On each side of a gearbox, a bearing carrier closes the housing and holds one of the output shaft's two taper roller bearings; a piece between carrier and housing must set the shaft's end play to about 0.02 mm and centre the worm wheel. It fills a nominal 0.5 mm gap, trimmed at assembly, between a 176 mm housing seat with a 134 mm bore and a 174 mm carrier flange with a 133.95 mm spigot, and six M8 screws pass through on a 152 mm circle. The joint is clamped hard, must keep hot gear oil in for years without settling, and occurs twice in each product, 4,000 a year.

End play of 0.02 mm has to survive years of clamping, which rules out a soft gasket: it would creep thinner, and the carrier would then press its bearing cup inward until the end play was gone and the bearings ran tight and hot. Flat DC01 steel sheet keeps its thickness, and a film of flange sealant on each side closes the joint to oil.

The piece is a full ring, not washers under the screws, because the sealant needs an unbroken band round the bore. It follows the carrier's 174 mm flange outside. Its 135 mm bore clears the spigot by 0.5 mm all round, so it cannot disturb the carrier's centring.

Six 9 mm holes pass the M8 screws, leaving 4 mm of steel inside them and 6.5 mm outside. The nominal thickness is 0.5 mm. Laser cutting needs no tool, so the same outline can be cut in other thicknesses to trim the gap. Ordinary sheet is too coarse for this: it comes in steps of about 0.1 mm, five times the end play. The rings must be cut from precision-rolled DC01 strip in steps of 0.02 mm, deburred, and picked by micrometer to suit each gearbox's measured gap, which brings the end play within about 0.01 mm of its target.

The model, in CadQuery:

```python
"""Carrier shim."""

import cadquery as cq

SHIM = 0.5
OUTPUT_BORE = 134
COVER_CLEAR = 9
CARRIER_BC = 152
CARRIER_D = 174

outside = CARRIER_D
inside = OUTPUT_BORE + 1
thick = SHIM
hole = COVER_CLEAR

result = (
    cq.Workplane("XY")
    .circle(outside / 2)
    .circle(inside / 2)
    .extrude(thick)
    .polarArray(CARRIER_BC / 2, 30, 360, 6)
    .circle(hole / 2)
    .cutThruAll()
)
```
